When a robot vacuum's dust bin is home, this piece completes the body's rear wall; it stays on the bin. Measure from the robot's centre at floor level. The body's outside has a radius of 162.5 mm at z 17.5 and 162 mm at z 68. Its opening is 182.6 mm wide at the top edge, z 64.7, widens downward at 3.2° a side and is open below. The bin, of clear ABS, has a rear wall of 158 mm radius at z 60 and 157.5 mm at z 13. In a niche in that wall, 26 mm wide, open to the rear and reaching in to y 147.5, a latch slider, 24.8 mm wide with a flat back at y 159.5, moves 3 mm down. Its thumb pad, 20.4 mm wide, spans z 43.5 to 59.5 at rest and must be reachable, and the slider needs a stop at both ends. The 2.6 kg robot may back into furniture at 0.26 m/s. Make 100,000 a year.

Because the bin is ABS, I mould this in ABS too, so that the two can be welded and no screws show. The outside continues the body's curve, and the edges follow the opening's lean, with a gap of about 0.7 mm at the sides and 0.3 to 0.5 mm at the top.

The wall is 2.0 to 2.6 mm thick and thins to 1.5 mm at its lower edge. Two ribs along the inside, at z 17 and 54, bridge the space of 2 to 2.5 mm to the bin. They are the weld lines, and they pass a knock from furniture straight into the tub. Both are interrupted for 26 mm in the middle, at the slider's niche. A knock there, where the body reaches farthest back, first bends the wall between the ribs' ends, which then pass it on.

A window 21 mm wide, from z 40.5 to 59.5, lets the thumb pad through. It is exactly 3 mm taller than the pad, so its upper and lower edges are the latch's two stops.

The model, in CadQuery:

```python
"""Bin fascia."""

import math
import cadquery as cq


def tan(degrees):
    return math.tan(math.radians(degrees))


WALL = 2.4
DRAFT = 0.6
LEAN = tan(DRAFT)
BODY_R = 162.5
SKIRT_Z = 17.5  # lower edge of the body's wall; this part reaches 4.3 mm lower
CREASE_R = 162
FLOOR_Z, FLOOR_T = 10, 3
FLOOR_TOP = FLOOR_Z + FLOOR_T
DOOR_LEAN = 3.2
BIN_X = 91
BIN_R = 158
BIN_Z = FLOOR_TOP
BIN_TOP = 60
DOOR_TOP = 64.7
NICHE_X = 13
NICHE_Y = 147.5
CATCH_Z = 43.5
CATCH_H = 16
CATCH_BACK = 159.5
CATCH_TRAVEL = 3


def doorway(half, low, top):
    """The bin's door as seen from behind; its edges lean for the mould."""
    flare = lambda z: half + (DOOR_TOP - z) * tan(DOOR_LEAN)
    return [(-flare(low), low), (flare(low), low), (flare(top), top), (-flare(top), top)]


inner, top, low = BODY_R - WALL, DOOR_TOP - 0.3, BIN_Z + 0.2
wall = lambda z: BIN_R - (BIN_TOP - z) * LEAN
ribs = [
    p
    for z in (low + 4, BIN_TOP - 6)
    for p in (
        (inner, z - 0.75),
        (wall(z - 0.55), z - 0.55),
        (wall(z + 0.55), z + 0.55),
        (inner - 0.2, z + 0.75),
    )
]
profile = [
    (inner, low),
    *ribs,
    (CREASE_R - WALL, top),
    (CREASE_R, top - 0.2),
    (BODY_R, SKIRT_Z),
    (BODY_R - 0.9, low),
]

door = (
    cq.Workplane("XZ", origin=(0, 170, 0))
    .polyline(doorway(BIN_X, 0, 80))
    .close()
    .extrude(70, taper=DRAFT)
)
niche = (
    cq.Workplane("XZ", origin=(0, CATCH_BACK + 0.05, 0))
    .center(0, 40)
    .rect(2 * NICHE_X, 80)
    .extrude(CATCH_BACK + 0.05 - NICHE_Y)
)
catch_slot = (
    cq.Workplane("XZ", origin=(0, 165, 0))
    .center(0, CATCH_Z + (CATCH_H - CATCH_TRAVEL) / 2)
    .rect(2 * (NICHE_X - 2.5), CATCH_H + CATCH_TRAVEL)
    .extrude(165 - 158)
    .edges("|Y")
    .fillet(1)
)

fascia = (
    cq.Workplane("XZ")
    .polyline(profile)
    .close()
    .revolve(360, (0, 0, 0), (0, 1, 0))
    .intersect(door)
    .cut(niche)
    .cut(catch_slot)
)

result = fascia
```
